A small pressure valve screws into a pump or a valve block and spills oil to the tank round it. This is its body. One design serves two settings, 7.4 and 10 MPa. An actuator takes four, so 24,000 are needed a year.

Measured from the face it screws into:
- hole M8 x 1, threaded 10 mm deep;
- copper sealing ring 8.2 x 11.5 x 1 mm on that face, to be kept central;
- in the pump, the body's flat end is a stop for another piece and must lie 8.5 mm deep;
- no more than 9 mm may stand proud, within a circle of 13 mm round the hole's axis.

It holds a 3.5 mm ball, a spring 3.9 mm across that presses with 19 or 25 N, and a set screw M5 x 4 for adjustment. The spilled oil must leave above the face.

Spring force and pressure fix the seat: 19 N at 7.4 MPa needs 2.57 mm², a circle of 1.8 mm. A 3.5 mm ball touches a 118° cone at 3.5·cos 59° = 1.8 mm, so a cone of that angle does it. The inlet is 1.6 mm, which keeps its edge clear of the contact. Drilling the inlet first and cutting the cone last leaves no burr, and a ball then coins the seat.

Behind it a 4.2 mm bore guides the spring, and M5 in the outer 6 mm takes the set screw. A 1.6 mm cross hole lies 1.7 mm above the shoulder, so oil leaves clear of the copper ring.

The nose is 9.5 mm long; less the ring, its end lies 8.5 mm deep. The thread relief stops 0.8 mm short of the shoulder, and the collar left there centres the ring. Hexagon bar, 11 mm across flats and 12.7 mm across corners, gives the spanner its grip and stands 8 mm proud with the ring. Free-cutting steel keeps the small drills alive.

The part in build123d (millimetres):

```python
"""Relief body. z runs outward from its flat end, which lies 8.5 mm below the face it screws into."""

import math
from build123d import *

POINT = 140  # drill point
LEAD_IN = 60  # angle of a hole's lead-in cone
CARTRIDGE_THREAD = 8
CARTRIDGE_L, CARTRIDGE_NOSE, CARTRIDGE_HEX, CARTRIDGE_INLET, CARTRIDGE_VENT_Z = 16.5, 9.5, 11, 1.6, 11.2
CARTRIDGE_APEX, CARTRIDGE_CONE = 1.1, 118  # the ball seats in a cone, cut last and coined with a ball; it touches on 1.8 across, clear of the inlet's edge
CARTRIDGE_GROOVE = (6.6, CARTRIDGE_NOSE - 2.3, 1.5)  # it leaves a collar under the shoulder, which centres the ring
CARTRIDGE_OUTSIDE = [(CARTRIDGE_THREAD - 1.4, 0), (CARTRIDGE_THREAD, 0.7), (CARTRIDGE_THREAD, CARTRIDGE_NOSE), (CARTRIDGE_HEX, CARTRIDGE_NOSE), (CARTRIDGE_HEX + 2, CARTRIDGE_NOSE + 0.6),
                     (CARTRIDGE_HEX + 2, CARTRIDGE_L - 0.6), (CARTRIDGE_HEX, CARTRIDGE_L)]
CARTRIDGE_CORE, ADJUSTER_THREAD = 4.2, (5, 6)
CARTRIDGE_FLOOR = CARTRIDGE_APEX + CARTRIDGE_CORE / 2 / math.tan(math.radians(CARTRIDGE_CONE / 2))


def half_section(outline, plane=Plane.XZ):
    """The face between an outline's points, to revolve about the plane's upright axis."""
    with BuildSketch(plane) as section:
        Polygon(*[(p[0] / 2, p[1]) for p in outline], align=None)
        for d, z, r in (p for p in outline if len(p) == 3):
            fillet(section.vertices().sort_by_distance((d / 2, z, 0))[0], r)
    return section.sketch.faces()[0] if plane is Plane.XY else section.sketch


def solid(outline):
    """An outline closed through the axis."""
    return [(0, outline[0][1]), *outline, (0, outline[-1][1])]


def point_length(d, angle=POINT):
    return d / 2 / math.tan(math.radians(angle / 2))


class SteppedHole(BasePartObject):
    """Steps down from the surface; those whose diameter is in pointed end in the drill's cone, and those in leads start with a lead-in."""

    def __init__(self, steps, pointed=(), above=0.0, leads=None, mode=Mode.SUBTRACT):
        outline, level = [(0, above)], above
        for (d, depth), (next_d, _) in zip(steps, [*steps[1:], (0, 0)]):
            if leads and d in leads:
                outline.append((leads[d], level))
                level -= point_length(leads[d] - d, LEAD_IN)
            outline += [(d, level), (d, -depth)]
            level = -depth - (point_length(d - next_d) if d in pointed else 0)
        face = Face(Wire.make_polygon([(d / 2, 0, z) for d, z in [*outline, (0, level)]]))
        super().__init__(Solid.revolve(face, 360, Axis.Z), mode=mode)


class Countersink(BasePartObject):
    """A cone down from the surface, where it has the diameter d."""

    def __init__(self, d, angle=90, above=0.0):
        depth = point_length(d, angle)
        face = Face(Wire.make_polygon([(0, 0, -depth), (d / 2 * (1 + above / depth), 0, above), (0, 0, above)]))
        super().__init__(Solid.revolve(face, 360, Axis.Z), mode=Mode.SUBTRACT)


class Groove(BasePartObject):
    """A square groove round z, from its root out to the diameter given."""

    def __init__(self, root, start, width, to=80, rotation=(0, 0, 0)):
        corners = [(root, start), (to, start), (to, start + width), (root, start + width)]
        face = Face(Wire.make_polygon([(d / 2, 0, z) for d, z in corners]))
        super().__init__(Solid.revolve(face, 360, Axis.Z), rotation=rotation, mode=Mode.SUBTRACT)


def facing(origin, way):
    return Plane(origin=origin, z_dir=way).location


def hexagon(across, plane):
    with BuildSketch(plane) as sketch:
        RegularPolygon(across / 2, 6, major_radius=False)
    return sketch.sketch


with BuildPart() as body:
    revolve(half_section(solid(CARTRIDGE_OUTSIDE)), axis=Axis.Z)
    extrude(hexagon(CARTRIDGE_HEX, Plane.XY), amount=CARTRIDGE_L, mode=Mode.INTERSECT)
    Groove(*CARTRIDGE_GROOVE)
    with Locations((0, 0, CARTRIDGE_L)):
        SteppedHole([ADJUSTER_THREAD, (CARTRIDGE_CORE, CARTRIDGE_L - CARTRIDGE_FLOOR), (CARTRIDGE_INLET, CARTRIDGE_L)])
    with Locations((0, 0, CARTRIDGE_FLOOR)):
        Countersink(CARTRIDGE_CORE, CARTRIDGE_CONE)
    with Locations(facing((0, 0, CARTRIDGE_VENT_Z), (0, 1, 0))):
        Hole(CARTRIDGE_INLET / 2, CARTRIDGE_HEX)

result = body.part
```
